The back of a robot's drive motor carries a sensor board that needs a cover, 4,000 a year. Look at the motor from behind, with heights from the end of its steel can, 35.8 mm across, and 90 degrees pointing up.

The board is 33 mm across and lies from 3.0 to 4.6 mm on two posts, 12 mm to the left and right, which take M2 x 8 screws. The cover must hold it down. A brittle ring magnet, 9 mm across, spins on the centre line from 6.4 to 9.9 mm. At 0 and 180 degrees the motor has lugs 2.4 mm high and 24 degrees wide, flush with the can.

Two sockets on the board must stay open to plugs: from 20 to 108 degrees above 9.5 mm, and on to 156 degrees above 13 mm. Plugs get pulled carelessly, and the robots collide. A crossbar passes 34 mm behind the can.

A thin shell with posts inside is a moulding, and polycarbonate stands the knocks. It is 37 mm across and 17.2 mm long, from 0.3 to 17.5 mm, with 1.6 mm walls and 1 degree of draft.

Two bosses press on the board over its posts. To make sure that they clamp and the rim doesn't, the rim stops 0.3 mm short of the can. The screw heads sit in wells at 6.6 mm, so an 8 mm screw passes 2 mm of cap and 1.6 mm of board, and has 4.4 mm in the post. Small ribs tie the bosses to the wall.

The open sector follows the two sockets in steps, at 9.5 and 13 mm. Its edges lean 4 degrees, so the mould halves close on each other there without a slide. But they lean inward from the cap's end, so an opening that starts there at the sockets' own angles is too narrow at the rims, by 0.6 mm at 20 and at 108 degrees and by 0.3 mm at 156. Each edge therefore starts 2 degrees further out, at 18, 110 and 158. Wires could now reach the magnet, so a round collar hangs from the roof to 6.8 mm, with 0.5 mm around the magnet.

Notches 26 degrees wide and 3 mm high clear the lugs.

CAD program (CadQuery, mm):

```python
"""Encoder cap. z = 0 is the can's end; the rim stays clear of it, so the posts clamp the board. The two sockets stand in the open sector."""

from math import cos, radians, sin, tan
import cadquery as cq

DRAFT, MOULD_FILLET = 1.0, 0.6
DOWN = (0, 0, -1)
M3 = 3.0
M2 = 2.0
M2_CLEAR = 2.2
CAP_HEADS = {M3: (5.5, 3.0, 2.5), M2: (3.8, 2.0, 1.5)}  # head across, head high, key
CAP_D, CAP_L, CAP_WALL, CAP_SEAM = 37.0, 17.5, 1.6, 0.3
CAP_STEPS = [(18, 110, 9.5), (18, 158, 13.0)]  # the open sector at the cap's end: from, to, height of the rim
SHUT_OFF = 4  # its edges lean, where the mould's halves meet; this takes up to 2 degrees off each side at the rim
CAP_NOTCH_ARC, CAP_NOTCH_H, CAP_PANEL_ARC, CAP_PANEL_DEPTH = 26, 3.0, 20, 0.3  # a notch at each side, a sunk panel on top
CAP_TOWER_D, CAP_BOSS_D, CAP_SCREWS = 12.2, 7.0, 24.0
BOARD_T = 1.6
BOARD_AT = 3.0
ENCODER_MAGNET_AT = 6.4
CAP_SCREW_SEAT = BOARD_AT + BOARD_T + 2.0


def polar(r, angle):
    return r * cos(radians(angle)), r * sin(radians(angle))


def lean(height):
    """What draft takes off a wall over this height."""
    return height * tan(radians(DRAFT))


def section(*points):
    """Half section (radius, z), for a revolve about Z."""
    return cq.Workplane("XZ").polyline(points).close()


def facing_down(z):
    return cq.Workplane(cq.Plane(origin=(0, 0, z), xDir=(1, 0, 0), normal=DOWN))


def cap_opening(start, end, rim):
    """A wedge from the cap's end down to the rim, between two leaning faces."""
    corners = [(0, 0), *(polar(CAP_D, -angle) for angle in (end, (start + end) / 2, start))]
    wedge = facing_down(CAP_L).polyline(corners).close().extrude(CAP_L - rim, taper=SHUT_OFF)
    return wedge.cut(cq.Workplane("XY").circle(CAP_TOWER_D / 2).extrude(CAP_L))


r, inside, tower = CAP_D / 2, CAP_D / 2 - CAP_WALL, CAP_TOWER_D / 2
roof, board_top, skirt = CAP_L - CAP_WALL, BOARD_AT + BOARD_T, ENCODER_MAGNET_AT + 0.4
boss, well = CAP_BOSS_D / 2, CAP_HEADS[M2][0] / 2 + 0.2

post = section((0, board_top), (boss - 0.2, board_top), (boss, CAP_L), (0, CAP_L)).revolve()
screw_room = section(
    (0, 0), (M2_CLEAR / 2, 0), (M2_CLEAR / 2, CAP_SCREW_SEAT), (well, CAP_SCREW_SEAT), (well + 0.2, CAP_L), (0, CAP_L)
).revolve()

cap = section(
    (inside, CAP_SEAM), (r, CAP_SEAM), (r - lean(CAP_L), CAP_L), (0, CAP_L), (0, roof), (tower - 1.2, roof),
    (tower - 1.1, skirt), (tower - 0.1, skirt), (tower, roof), (inside - lean(roof), roof),
).revolve()
cap = cap.faces(">Z").edges().fillet(1.0)
# the corners under the roof, but for the tower's outer one
cap = (
    cap.edges("%CIRCLE")
    .filter(lambda e: abs(e.Center().z - roof) < 0.01 and abs(e.radius() - tower) > 0.01)
    .fillet(MOULD_FILLET)
)

for step in CAP_STEPS:
    cap = cap.cut(cap_opening(*step))

for side in (0, 180):
    notch = [(0, 0), polar(CAP_D, side - CAP_NOTCH_ARC / 2), polar(CAP_D, side + CAP_NOTCH_ARC / 2)]
    cap = cap.cut(cq.Workplane("XY").polyline(notch).close().extrude(CAP_NOTCH_H))

floor = r - CAP_PANEL_DEPTH
panel = section((floor, 0), (CAP_D, 0), (CAP_D, CAP_L), (floor - lean(CAP_L), CAP_L)).revolve(CAP_PANEL_ARC)
cap = cap.cut(panel.rotate((0, 0, 0), (0, 0, 1), 90 - CAP_PANEL_ARC / 2))

# ribs tie the posts to the wall
ribs = (
    facing_down(roof)
    .rarray(CAP_SCREWS / 2 + inside + boss, 1, 2, 1)
    .rect(2 * CAP_WALL, CAP_WALL)
    .extrude(roof - board_top, taper=DRAFT)
)
cap = cap.union(ribs)

for x in (-CAP_SCREWS / 2, CAP_SCREWS / 2):
    cap = cap.union(post.translate((x, 0, 0))).cut(screw_room.translate((x, 0, 0)))

result = cap
```
